- Turns a car's steering horn: 0.93 N m at stall, plus 47 N sideways from the link.
- Datum: lower face of the lower bearing, z up, on the axis.
- Lower bearing, 6 x 10 x 2.5 mm: z 0–2.5, its inner ring on a fixed post. Upper bearing, same size: z 7.5–10, its outer ring fixed.
- Driving pinion: hardened steel, 13 teeth, module 0.4, 20°, shift +0.5, 10.4 mm away on +x, z 1.6–5.1. Above it on its axis: a 14.1 mm wheel, z 5.1–7.1.
- Round chamber: radius 8.2 mm.
- Fixed stops, from radius 5.4 outward and z 5.1 up, limit travel to 97° each way.
- Potentiometer: split D shaft, 3 mm, flat 0.8 mm deep and facing +x at mid-travel, end at z 4.8; no play allowed.
- Horn: 23-tooth, 5.9 mm spline from z 11 up, M3 screw.
- 10,000 a year.

Teeth, spline, stop and sensor drive must keep their angles to each other, so they are one piece. Cutting all of these from bar would take many holdings. At 10,000 a year, metal injection moulding in 420 stainless forms them at once, and the steel then hardens for the 119 N at its teeth.

The wheel has 39 teeth, 15.96 mm over the tips and 3 mm thick. The lower bearing presses into a recess beneath it, inside a 12 mm hub, with relief over the inner ring. Above, the shaft is 6.4 mm, which just clears the 14.1 mm wheel, then 5.99 mm to slip into the upper bearing. Both seats are ground.

A lug 2.6 mm wide reaches out to 8 mm, opposite the pinion, and meets the stops. The D socket is 0.08 mm tight from the flat to the round opposite, so it squeezes the split shaft; it is longer along the flat, so it doesn't force the shaft off centre.

The spline is 3.4 mm proud of the case, with an M3 thread 5.5 mm deep.

CAD program (build123d, mm):

```python
"""Output gear. It is built on the brief's datum; the heights among the constants count from the case's underside, 20 mm lower."""

import math
from build123d import *

CASE_H = 31
LEAD_IN = 0.3
FLOAT = 0.15  # end play of the gears
MESH_4 = (0.4, 13, 39, 0.5, 0.03)
PRESSURE_ANGLE = 20
ADDENDUM, DEDENDUM, ROOT_ROUND = 0.95, 1.25, 0.25  # in modules: the tips are made short, for a wider land and more room in the roots
PINION_BACKLASH = 0.01  # the wheel takes the rest


def wheel_of(mesh):
    return mesh[0], mesh[2], -mesh[3], mesh[4] - PINION_BACKLASH


def tip_d(gear):
    module, teeth, shift, _ = gear
    return module * (teeth + 2 * (shift + ADDENDUM))


def root_d(gear):
    module, teeth, shift, _ = gear
    return module * (teeth + 2 * (shift - DEDENDUM))


BREAK = 0.1
FIRST_Z = 18.6
FIRST_FACE = 0.9
SECOND_FACE = 1.3
THIRD_FACE = 2
STEP = FLOAT + 0.25  # from one gear up to the next that passes over it: 0.25 is left when the lower has used all its end play
SPLINE_D, SPLINE_ROOT, SPLINE_TEETH, SPLINE_LAND = 5.9, 5.2, 23, 0.15  # 23-tooth servo horn spline
SPLINE_PROUD = 3.4
SPLINE_BREAK = 0.3
SPLINE_Z = 30.4  # where its teeth end
HORN_THREAD, HORN_THREAD_L, HORN_CORE, HORN_HOLE_L, HORN_SINK = 3, 5.5, 2.5, 7.2, 3.2  # M3 horn screw
HUB_Z, HUB_D, OUTPUT_FACE, SHAFT_D = 20, 12, 3, 6.4
BEARING_BORE, BEARING_D, BEARING_W = 6, 10, 2.5  # MR106, one above and one below the wheel
RING_T, RING_PRESS, RING_SLIP, RELIEF = 0.6, 0.01, 0.01, 0.2  # the outer rings are pressed in; the inner ones slip onto post and journal
SOCKET_DEEP, SOCKET_GRIP, SOCKET_FLOAT = 2.5, 0.08, 0.2  # a D that squeezes the potentiometer's split shaft, and is long the other way
LUG_W, LUG_R = 2.6, 8  # it meets the stops with 140 N at stall
POT_SHAFT = 3
POT_FLAT = 0.8
SECOND_WHEEL_Z = FIRST_Z + FIRST_FACE + STEP
THIRD_Z = SECOND_WHEEL_Z + SECOND_FACE + STEP
OUTPUT_WHEEL_Z = THIRD_Z + BREAK
OUTPUT_WHEEL_TOP = OUTPUT_WHEEL_Z + OUTPUT_FACE
THIRD_WHEEL_Z = OUTPUT_WHEEL_TOP + STEP
LUG_TOP = THIRD_WHEEL_Z + THIRD_FACE
UPPER_BEARING_Z = LUG_TOP + STEP
SOCKET_Z = HUB_Z + BEARING_W + RELIEF
SHAFT_TOP = CASE_H + SPLINE_PROUD
JOURNAL = BEARING_BORE - RING_SLIP
LOWER_SEAT = BEARING_D - RING_PRESS
UP = (Align.CENTER, Align.CENTER, Align.MIN)
DOWN = (Align.CENTER, Align.CENTER, Align.MAX)


def level(z):
    return Plane.XY.offset(z)


def toothed(gear, thinner=0):
    """An involute gear's outline with round roots, and a tooth on +x."""
    module, teeth, shift, backlash = gear
    alpha = math.radians(PRESSURE_ANGLE)
    base, root, tip = module * teeth / 2 * math.cos(alpha), root_d(gear) / 2, tip_d(gear) / 2
    thick = module * (math.pi / 2 + 2 * shift * math.tan(alpha)) - backlash - thinner
    heel = root + ROOT_ROUND * module
    foot = max(base, heel)

    def point(r, side, tooth):
        roll = math.acos(min(base / r, 1))
        half = thick / (module * teeth) + math.tan(alpha) - alpha - math.tan(roll) + roll
        turn = 2 * math.pi * tooth / teeth + side * half
        return r * math.cos(turn), r * math.sin(turn)

    edges = []
    for k in range(teeth):
        for side in (-1, 1):
            edges.append(Edge.make_three_point_arc(*(point(r, side, k) for r in (foot, (foot + tip) / 2, tip))))
            if foot > heel:
                edges.append(Edge.make_line(point(heel, side, k), point(foot, side, k)))
        edges.append(Edge.make_three_point_arc(point(tip, -1, k), point(tip, 0, k), point(tip, 1, k)))
        edges.append(Edge.make_three_point_arc(point(heel, 1, k), point(root, 0, k + 0.5), point(heel, -1, k + 1)))
    return Face(Wire(edges))


def serrated():
    """The spline's outline: straight-sided teeth, with a land on each tip and in each root."""
    points = []
    for k in range(2 * SPLINE_TEETH):
        d = SPLINE_ROOT if k % 2 else SPLINE_D
        for side in (-1, 1):
            turn = math.pi * k / SPLINE_TEETH + side * SPLINE_LAND / d
            points.append((d / 2 * math.cos(turn), d / 2 * math.sin(turn)))
    return Face(Wire.make_polygon(points))


def flatted(d, flat, longer=0):
    """A round with a flat of that depth on +x, drawn out along the flat by longer."""
    with BuildSketch() as section:
        if longer:
            SlotCenterToCenter(longer, d, rotation=90)
        else:
            Circle(d / 2)
        with Locations((d - flat, 0)):
            Rectangle(d, 2 * d, mode=Mode.SUBTRACT)
    return section.sketch


def half_section(points):
    """A turned outline of (diameter, z) points, to be revolved about z."""
    with BuildSketch(Plane.XZ) as section:
        with BuildLine():
            Polyline([(d / 2, z) for d, z in points], close=True)
        make_face()
    return section.sketch


def lead_in(x, y, z, d, way, size=LEAD_IN):
    """The cone that chamfers the mouth of a hole which runs from z in that way (1 up, -1 down)."""
    return Solid.make_cone(d / 2 + size, d / 2, size, Plane((x, y, z), z_dir=(0, 0, way)))


def output_blank():
    """The output gear's round outside, from the hub up to the spline's end."""
    points = [(0, HUB_Z), (HUB_D - 2 * RELIEF, HUB_Z), (HUB_D, HUB_Z + RELIEF), (HUB_D, OUTPUT_WHEEL_TOP), (SHAFT_D, OUTPUT_WHEEL_TOP),
              (SHAFT_D, UPPER_BEARING_Z - FLOAT), (JOURNAL, UPPER_BEARING_Z - FLOAT), (JOURNAL, SPLINE_Z - RELIEF), (SPLINE_D, SPLINE_Z),
              (SPLINE_D, SHAFT_TOP - SPLINE_BREAK), (SPLINE_D - 2 * SPLINE_BREAK, SHAFT_TOP), (0, SHAFT_TOP)]
    return [(d, z - HUB_Z) for d, z in points]


length = SHAFT_TOP - HUB_Z
with BuildPart() as gear:
    revolve(half_section(output_blank()), Axis.Z)
    # Spline
    with BuildSketch(level(SPLINE_Z - HUB_Z)):
        Circle(SPLINE_D)
        add(serrated(), mode=Mode.SUBTRACT)
    extrude(amount=SHAFT_TOP - SPLINE_Z, mode=Mode.SUBTRACT)
    # Wheel, and on it the stop lug
    with BuildSketch(level(OUTPUT_WHEEL_Z - HUB_Z)):
        add(toothed(wheel_of(MESH_4)))
    extrude(amount=OUTPUT_FACE)
    with BuildSketch(level(OUTPUT_WHEEL_TOP - HUB_Z)):
        Rectangle(LUG_R, LUG_W, align=(Align.MAX, Align.CENTER))
        Circle(LUG_R, mode=Mode.INTERSECT)
    extrude(amount=LUG_TOP - OUTPUT_WHEEL_TOP)
    # Bearing recess, relieved over the inner ring
    Cylinder(LOWER_SEAT / 2, BEARING_W, align=UP, mode=Mode.SUBTRACT)
    Cylinder(BEARING_D / 2 - RING_T, SOCKET_Z - HUB_Z, align=UP, mode=Mode.SUBTRACT)
    add(lead_in(0, 0, 0, LOWER_SEAT, 1), mode=Mode.SUBTRACT)
    # Socket for the potentiometer's shaft
    socket, mouth = (flatted(POT_SHAFT - SOCKET_GRIP + 2 * wider, POT_FLAT, 2 * SOCKET_FLOAT) for wider in (0, LEAD_IN))
    extrude(level(SOCKET_Z - HUB_Z) * socket, SOCKET_DEEP, mode=Mode.SUBTRACT)
    loft([level(SOCKET_Z - HUB_Z) * mouth, level(SOCKET_Z + LEAD_IN - HUB_Z) * socket], ruled=True, mode=Mode.SUBTRACT)
    # Tapped and countersunk hole for the horn screw
    with Locations((0, 0, length)):
        Cylinder(HORN_THREAD / 2, HORN_THREAD_L, align=DOWN, mode=Mode.SUBTRACT)
        Cylinder(HORN_CORE / 2, HORN_HOLE_L, align=DOWN, mode=Mode.SUBTRACT)
    add(lead_in(0, 0, length, HORN_THREAD, -1, (HORN_SINK - HORN_THREAD) / 2), mode=Mode.SUBTRACT)

result = gear.part
```
